A vacuum fitting has a woven wire filter disc at the outlet of its air bore. Something has to keep that disc in place, and this part does it.

- The seat is a round pocket in anodised aluminium, 7.578 to 7.600 mm in diameter once anodised and 1.36 mm deep from the fitting's end face, with a 0.1 mm chamfer at its mouth.
- On the pocket's floor, around a 6 mm air bore, lies the disc: 7.3 mm across and 0.4 mm thick. It must not rattle.
- Nothing may stand above the end face, or narrow the 6 mm bore by more than 0.2 mm.
- A clogged disc is pulled outward with 4 N by the vacuum.
- The disc is renewed on the bench, by pushing from the bore side.
- Oil mist and damp air pass through.
- 20,000 a year, fitted by hand.

A plain press-fit ring does the job without thread or glue. It is pushed out again by the disc's rim, which has to be tested. Stainless steel 304 stands the damp air. Tube is close to the shape already, so the ring is turned and parted from it in one set-up.

The outside is 7.63 mm, held to ±0.011 mm. In the given pocket that is 0.019 to 0.063 mm tight. I estimate 80 N of hold at the loosest, against 4 N. The tightest pair will yield slightly, which has to be tested.

The inside is 6 mm, like the air bore, which leaves a wall of 0.8 mm. Pressing closes it by less than 0.1 mm. The height is 1.0 mm: with the 0.4 mm disc it fills the 1.36 mm pocket with 0.04 mm to spare for squeezing the wires, so the disc is clamped when the ring is flush.

One end has a 15 degree lead-in, 0.3 mm long. It brings the entry down to 7.47 mm, so the ring starts straight by hand.

The model, in build123d:

```python
"""Filter ring. Heights are above the end that presses on the disc, 1 mm below the fitting's end face."""

import math
from build123d import *

BORE_D = 6.0
RING_SEAT_D = 7.6  # as bored
RING_PRESS = 0.03  # interference in the bare seat, to which the anodising adds 0.01
RING_D = RING_SEAT_D + RING_PRESS
RING_HEIGHT = 1.0
RING_LEAD = 0.3  # length of its lead-in
RING_LEAD_ANGLE = 15.0


def tan(degrees):
    return math.tan(math.radians(degrees))


with BuildPart() as ring:
    with BuildSketch(Plane.XZ):
        Polygon((BORE_D / 2, 0), (RING_D / 2 - RING_LEAD * tan(RING_LEAD_ANGLE), 0), (RING_D / 2, RING_LEAD),
                (RING_D / 2, RING_HEIGHT), (BORE_D / 2, RING_HEIGHT), align=None)
    revolve(axis=Axis.Z)

result = ring.part
```
